- Purpose: after power-on, a robot's forearm must find its middle position. This part turns with the forearm and breaks the beam of a fixed optical switch. One reading must also tell which way the middle lies.
- Travel: ±170° from the middle.
- Seat: the flat underside of the forearm's hollow column head, with two M3 threads 49.4 mm apart across the axis. Depths count downward from it.
- The part is put on from below, over a 41-tooth gear with a tip radius of 21.1, at depths 9 to 19.
- Switch: slot 3.2 wide at radius 29, its posts' tops at depth 3.5, its floor at 12.3. The blade must reach at least 8 deep. With the forearm in the middle, the switch stands at a right angle to the line through the two threads. The beam is to be broken when the forearm is turned counter-clockwise from there, seen from above.
- Neighbours: the motor's pinion meshes with the gear opposite the switch. Its top is at depth 9 and it reaches out to radius 31.5, so it lies under the blade's way. The elbow body's flat walls stand 31.5 from the axis.
- Load: none but its own weight. Dry room; the beam must be blocked fully.
- Quantity: 20 a year.

A blade that covers exactly half a turn answers both questions. Its edge marks the middle, and whether the beam is open or broken tells the side. With ±170° of travel the blade's other edge, at 180°, never reaches the switch.

Nothing loads the part, so it is a filament print in black PETG, which blocks the beam, printed with the blade upward.

The blade is 1.5 mm thick at radius 29, with at least 0.6 mm of room on each side in the slot. It reaches 8.3 mm deep, stays 4 mm off the slot's floor and passes 0.7 mm over the pinion, so it can't be made much deeper. The ring that carries it is 2.5 mm thick and passes 1 mm above the switch's posts and 1 mm inside the elbow body's walls.

The bore is 42.6 mm, so the ring slips over the gear's tips with 0.2 mm a side. Countersunk screws just fit between bore and blade, and their heads stay clear of the switch.

Two screws evenly across the axis would also let the ring go on half a turn round. The beam would then tell the wrong side, and the forearm would seek its middle toward the end of its travel. So the hole away from the blade lies 10° further round the axis, counter-clockwise seen from above, at the same radius. Half a turn round, each hole misses its thread by 4.3 mm, or one misses by 8.6 mm when the other is in line, so the ring fits one way only.

The column head's designer is asked to move the thread over that hole by the same 10°, before the ring is made: with the threads straight across the axis, only one screw goes in. The other thread stays, at a right angle to the switch.

The model, in build123d:

```python
"""Roll sensor disc, drawn in place: the forearm's axis is z, the seat lies at z = 75 with the blade hanging down from it, and the switch stands on -x."""

from functools import cache
from typing import NamedTuple
from build123d import *

class Pinion(NamedTuple):
    """A bought steel pinion with plain teeth, no profile shift, and a hub that is tapped for set screws."""

    module: float
    teeth: int
    bore: float
    flat: float
    hub_r: float
    face: float
    thread: int
    screw_az: tuple


PLAY = 0.2  # a side, where one print slips into another
STUB = 0.6  # addendum of a printed wheel, in modules, so that its tips pass the roots of a small stock pinion
SHAFT_D = 5
SHAFT_FLAT = 2
SENSOR_H = 10.8
VANE_T, VANE_TIP = 1.5, 6  # a vane ends this far above the underside of its sensor's foot
SET_SCREW_AZ = (0, 90)
ROLL_PINION = Pinion(1, 10, SHAFT_D, SHAFT_FLAT, 6, 10, 3, SET_SCREW_AZ[:1])
J4_GEAR = 41
J4_VANE_R = 29
RACE_Z = 75
DISC_T = 2.5
DISC_SCREW_R = 24.7
ROLL_DISC_SCREW_AZ = (90, 280)  # uneven, so that the ring fits one way only; the threads in the column head must lie likewise
J4_SENSOR_Z = RACE_Z - DISC_T - 1 - SENSOR_H
X, Y, Z = Vector(1, 0, 0), Vector(0, 1, 0), Vector(0, 0, 1)
ADD = Mode.ADD
CUT = Mode.SUBTRACT


def at(point, way=Z, x=None):
    """A place whose z points along way."""
    return Plane(Vector(point), x or (Y if abs(Vector(way).X) > 0.99 else X), way).location


HEAD_D = {2: 3.8, 3: 5.5, 4: 7}
FLAT_HEAD_D = 6.7
SHORT = 4


class Fixing(NamedTuple):
    """Screws of one size. Each place is the seat of a head; grip is the way from there to the thread or nut."""

    places: list
    length: float
    grip: float
    thread: float = 0
    sink: float = 0
    head: str = "Screw"
    nut: bool = False
    d: int = 3
    washer: bool = False


ROLL_DISC_SCREWS = Fixing([Rot(0, 0, az) * at((DISC_SCREW_R, 0, RACE_Z - DISC_T), -Z) for az in ROLL_DISC_SCREW_AZ], 6, DISC_T, SHORT, head="Countersunk screw")


def disc(r, z0, z1, mode=ADD, places=(Location(),)):
    """A cylinder along the z of each place."""
    with Locations(*[p * Pos(0, 0, (z0 + z1) / 2) for p in places]):
        Cylinder(r, abs(z1 - z0), mode=mode)


def plate(sketch, z0, z1, mode=ADD):
    extrude(Plane.XY.offset(z0) * sketch, amount=z1 - z0, dir=Z, mode=mode)


def screw_holes(*fixings):
    """Clearance holes, with their counterbores or countersinks."""
    for f in fixings:
        disc(f.d / 2 + PLAY, -f.grip, 0, CUT, f.places)
        if f.sink:
            disc(HEAD_D[f.d] / 2 + 0.3, 0, f.sink, CUT, f.places)
        if f.head == "Countersunk screw":
            with Locations(*f.places):
                Cone(0, FLAT_HEAD_D / 2, FLAT_HEAD_D / 2, align=(Align.CENTER, Align.CENTER, Align.MAX), mode=CUT)


def sector(r0, r1, middle, arc):
    with BuildSketch() as ring:
        with BuildLine():
            inner, outer = (CenterArc((0, 0), r, middle - arc / 2, arc) for r in (r0, r1))
            Line(inner @ 0, outer @ 0)
            Line(inner @ 1, outer @ 1)
        make_face()
    return ring.sketch


def vane(r, middle, arc):
    return sector(r - VANE_T / 2, r + VANE_T / 2, middle, arc)


@cache
def make_roll_sensor_disc():
    with BuildPart() as ring:
        disc(J4_VANE_R + VANE_T, RACE_Z - DISC_T, RACE_Z)
        disc(ROLL_PINION.module * (J4_GEAR / 2 + STUB) + PLAY, RACE_Z - DISC_T, RACE_Z, CUT)  # it passes over the teeth
        plate(vane(J4_VANE_R, 90, 180), J4_SENSOR_Z + VANE_TIP, RACE_Z)
        screw_holes(ROLL_DISC_SCREWS)
    return ring.part


result = make_roll_sensor_disc()
```
